An encoder rides on a motor shaft with its own bearings, and its body must be kept from turning without being forced off its centre. About the shaft axis, the motor offers two M3 threads at (0, ±27), and the encoder two M2.5 threads at (±19, 0), in parallel faces. The shaft may run out by 0.03 mm and move about 0.1 mm along its axis. One count of the encoder is 6 microradians, and bearing drag mustn't twist it by that much. The shaft's 16 mm shoulder comes close to the middle, and its 9 mm end runs on through it. The recess is 68 mm across, but the cover's spigot stands in it and leaves 61.6 mm. It works near 100 °C, and 20,000 are needed a year.

One flat spring can be stiff against turning and soft every other way if two pairs of blades cross. I cut it from 0.3 mm hard 301 strip, pierced and blanked, with no bends to hold to an angle.

A 33.6 mm square plate has a slot along each side, which frees a blade 0.8 mm wide. The motor holds the middles of two opposite blades by long tabs, and the encoder holds the other two. Sideways movement bends one pair, while turning pulls and pushes all four along their length.

I estimate 105 N/mm across the shaft, so 0.03 mm of run-out loads the bearings with 3 N. Against turning I expect 830 N m a radian, where it would take 5 mN m of drag to make one count. Both are to be tested. A 17 mm hole clears the shaft's 16 mm shoulder.

CAD program (OpenSCAD, mm):

```openscad
// Tether. A cross spring, stiff only against turning. The motor holds the middles of two blades, the encoder those of the other two, and a slot frees each from the centre plate.

$fn = 96;
eps = 0.01;

CLEAR_2_5 = 2.9;
CLEAR_3 = 3.4;
LEG_SPAN = 38;
TETHER_T = 0.3;
TETHER_W = 33.6;
TETHER_BORE = 17;
TETHER_SPAN = 54;
TETHER_TAB_W = 6;
TETHER_EAR = [10, 6.4];
TETHER_SLOT = 2.6;
TETHER_FILLET = 0.9;
BLADE_W = 0.8;  // 105 N/mm across the shaft, so 0.03 of run-out makes 3 N; 830 N m a radian against turning
BLADE_L = 25.2;
BLADE_GAP = 1.2;
BLADE_SLOT_R = TETHER_W / 2 - BLADE_W - BLADE_GAP / 2;
TETHER_SCREWS = [for (side = [1, -1]) [0, side * TETHER_SPAN / 2]];
LEGS = [for (side = [1, -1]) [side * LEG_SPAN / 2, 0]];

// Rounds every corner, outer and inner.
module round_corners(r) {
    offset(r = r) offset(delta = -r)
        offset(r = -r) offset(delta = r)
            children();
}

// Slot along x, with its length taken between the end centres.
module slot(length, width) {
    hull()
        for (side = [1, -1])
            translate([side * length / 2, 0])
                circle(d = width);
}

module tether_outline() {
    round_corners(TETHER_FILLET) {
        square(TETHER_W, center = true);
        square([TETHER_TAB_W, TETHER_SPAN], center = true);
        square([LEG_SPAN + TETHER_TAB_W, TETHER_TAB_W], center = true);
        for (p = TETHER_SCREWS)
            translate(p)
                square(TETHER_EAR, center = true);
    }
}

module tether() {
    difference() {
        linear_extrude(TETHER_T)
            tether_outline();
        translate([0, 0, -eps])
            linear_extrude(TETHER_T + 2 * eps) {
                circle(d = TETHER_BORE);
                for (a = [0, 90, 180, 270])
                    rotate(a)
                        translate([BLADE_SLOT_R, 0])
                            rotate(90)
                                slot(BLADE_L, BLADE_GAP);
                for (p = LEGS)
                    translate(p)
                        circle(d = CLEAR_2_5);
                for (p = TETHER_SCREWS)
                    translate(p)
                        slot(TETHER_SLOT, CLEAR_3);
            }
    }
}

tether();
```
